We need 80,000 legs a year for a folding camp stool that stands in wet grass on uneven ground. Each leg turns on a 4.78 mm rivet and, with the stool open, leans 39.5° from the vertical with the rivet 214 mm above the ground. Measured along the leg from the rivet, the flat underside of a top rail lies 216 mm up; the rail is 27 mm wide and 20 mm thick, with 4 mm edge radii and a 14 mm round hole right through, its mouth opened to 15 mm. A stretcher's 12.6 mm round tenon enters 164 mm below the rivet, parallel to it, and ends flush with the far face. With the overload of 1,600 N centred on the seat, the rail loads the leg at its underside with 715 N along it, 236 N across it in the plane of folding, and 14 N·m in the same sense.

The bending peaks at the rivet: 236 N x 216 mm + 14 N·m = 65 N·m. An oak bar 25 mm deep and 17 mm thick, less a 5 mm hole on its middle line, has a modulus of about 1,670 mm³ and sees 39 MPa, against roughly 90 MPa for clear, dry oak.

A 13.9 mm round tenon, 20 mm long, fills the rail's hole with 0.1 mm for glue. It sees 14,000 / 264 = 53 MPa, the highest stress in the leg. The 17 mm thickness leaves 1 mm of shoulder on each side of the hole's 15 mm mouth.

The bar is sawn from moulded strip with 3 mm edges. The tenon and foot are turned, and both cross holes are bored in one jig so that their spacing repeats. The stretcher hole is 12.7 mm, with a 0.5 mm lead-in on the stretcher's side. The foot ends 270 mm below the rivet. Its rim is rounded at 8 mm radius, so at its 39.5° lean the leg stands on a curve and not on an edge. Varnish covers all but the glued faces.

The part in CadQuery (millimetres):

```python
"""Leg. Along z, with the pivot at the origin and the stretcher toward -y."""

import cadquery as cq

LEG_W, LEG_T, LEG_R = 25, 17, 3
LEG_UP, LEG_DOWN = 216, 270  # to the tenon's shoulder, to the foot
FOOT_D, FOOT_R = 29, 8  # the foot is domed with this radius on this diameter
PIVOT_HOLE = 5
STRETCHER_AT = 164
RAIL_H = 20
LEG_SOCKET = 12.7
RAIL_SOCKET = 14
GLUE_PLAY = 0.1
LEAD_IN = 0.5  # chamfer on each tenon's end and each socket's mouth

dome = (
    cq.Workplane("XZ")
    .moveTo(0, -LEG_DOWN)
    .lineTo(FOOT_D / 2 - FOOT_R, -LEG_DOWN)
    .tangentArcPoint((FOOT_D / 2, -LEG_DOWN + FOOT_R), relative=False)
    .lineTo(FOOT_D / 2, LEG_UP)
    .lineTo(0, LEG_UP)
    .close()
    .revolve(360, (0, 0, 0), (0, 1, 0))
)

leg = (
    cq.Workplane("XY")
    .workplane(offset=-LEG_DOWN)
    .rect(LEG_W, LEG_T)
    .extrude(LEG_DOWN + LEG_UP)
    .edges("|Z")
    .fillet(LEG_R)
    .intersect(dome)
)

tenon = (
    cq.Workplane("XY")
    .workplane(offset=LEG_UP)
    .circle((RAIL_SOCKET - GLUE_PLAY) / 2)
    .extrude(RAIL_H)
    .faces(">Z")
    .edges()
    .chamfer(LEAD_IN)
)

result = (
    leg.union(tenon)
    .copyWorkplane(cq.Workplane("XZ", origin=(0, -LEG_T / 2, 0)))
    .pushPoints([(0, 0)])
    .hole(PIVOT_HOLE)
    .pushPoints([(0, -STRETCHER_AT)])
    .cskHole(LEG_SOCKET, LEG_SOCKET + 2 * LEAD_IN, 90)
)
```
